- The stationary main contact of a 160 A, 380 V contactor pole. It burns under frequent inching, so an electrician must be able to renew it with one spanner.
- Datum: its single M6 bolt, which screws down into a copper deck 16 mm wide.
- The deck is flat from 7 mm behind the bolt to 44 mm ahead, then curves down as an arc horn.
- A copper finger, 16 mm wide, lands about 24 mm ahead of the bolt, 6 mm above the deck. It wipes as it closes and presses with 30.5 N.
- On opening, the arc is driven forward and must pass from this part to the deck and horn.
- Arc chute walls stand 23.6 mm apart.
- 1,000 operations an hour in dusty air at 40 °C.
- 6,000 a year, plus spares.

This is a wearing part, so it is kept to a plain block of solid copper that one bolt releases. The finger's wipe cleans the touching faces, so the solid copper still serves after its silver plating has burned off.

It is sawn from 16 × 6 mm flat bar, as wide as the finger and the deck. The full section gives 160 A / 96 mm² = 1.7 A/mm². Beside the 6.6 mm bolt hole it is 160 / 56.4 = 2.8.

The top runs nearly 33 mm ahead of the bolt, which leaves about 9 mm of copper beyond the finger's landing. There the front end is sawn at 30° from upright, with its foot foremost. The arc's root can run down this slope to the deck instead of hanging on a square step. The foot ends about 8 mm before the horn begins to curve.

Behind the bolt, 8 mm of copper gives the lock washer a full seat.

CAD program (OpenSCAD, mm):

```openscad
// Fixed contact. Solid copper like the finger: the wipe keeps both clean, and both are renewed as they burn.
// The origin lies on the deck's top, 45 mm behind the bolt's axis; -y points ahead, toward the horn.

$fn = 96;

CLEAR_6 = 6.6;  // clearance hole
STRIP_W = 16;
CONTACT_Y = [-79.5, -37];
CONTACT_T = 6;
CONTACT_NOSE = 30;
CONTACT_BOLT_Y = -45;
eps = 0.01;

front = CONTACT_Y[0];
rear = CONTACT_Y[1];
slope = CONTACT_T / 2 * tan(CONTACT_NOSE);

module contact() {
    difference() {
        translate([-STRIP_W / 2, 0, 0])
            rotate([90, 0, 90])
                linear_extrude(STRIP_W)
                    polygon([
                        [rear, 0],
                        [rear, CONTACT_T],
                        [front + slope, CONTACT_T],
                        [front - slope, 0]
                    ]);
        translate([0, CONTACT_BOLT_Y, -eps])
            cylinder(d = CLEAR_6, h = CONTACT_T + 2 * eps);
    }
}

contact();
```
